Twenty-four times a year we must fasten the end of a thin actuator wire to a brass terminal, 3.2 mm across, on a robot's circuit board. The terminal has an M1.6 screw in its centre and a washer of 3.5 mm. The wire ends in a crimp 1.6 mm long, 0.9 mm wide and 0.6 mm thick, to be soldered on with its mouth 4 mm from the screw's axis; at some terminals the crimp sits above the part, at others below it, where it must stay clear of the terminal. The wire pulls with up to 2.5 N and takes its current, pulses of about 1.5 A, through this part. Its tension has to be adjustable by 0.4 mm either way, and the wire must not come free if the screw is only loosened.

A flat tag does all of this and needs no bend, and because it is flat it works either way up. It is cut from 0.3 mm nickel silver, which takes solder, carries the current and is harder than copper under a screw.

The slot is 1.7 mm wide and 2.5 mm long, which gives the 0.4 mm of travel each way. It is closed at both ends, so a loosened screw still holds the wire. Round it the tag is 3.2 mm wide, as wide as the terminal, with 0.75 mm of metal on either side of the slot.

A tail 1.4 mm wide runs out to 4 mm and carries the crimp. The crimp's inner end lies 2.4 mm from the screw, or 2.0 with the tag slid fully in, so below the tag it still clears the terminal's 1.6 mm radius. The pull puts 2.5 / (1.4 × 0.3) = 6 MPa of tension on the tail. The wire also runs 0.45 mm above or below the middle of the sheet, half the tag's thickness and half the crimp's, which bends the tail with 2.5 × 0.45 / (1.4 × 0.3² / 6) = 54 MPa. Together that is 60 MPa, about half of the 120 MPa or so at which even soft nickel silver yields.

CAD program (build123d, mm):

```python
"""Swing wire tag. Carries a swing wire's fixed end on its tail. Its closed slot slides under the terminal's screw."""

from build123d import *

SCREW_HOLE = 1.7
TAKE_UP = 0.4  # each wire's slotted end slides this far either way under its screw, to set the tension
EDGE = 0.3
COPPER_T = 0.3
TAG_W, TAG_TAIL, EAR_W = 3.2, 4, 1.4

with BuildPart() as tag:
    with BuildSketch():
        SlotCenterToCenter(2 * TAKE_UP, TAG_W)
        RectangleRounded(TAG_TAIL, EAR_W, EDGE, align=(Align.MIN, Align.CENTER))
        SlotCenterToCenter(2 * TAKE_UP, SCREW_HOLE, mode=Mode.SUBTRACT)
    extrude(amount=COPPER_T / 2, both=True)

result = tag.part
```
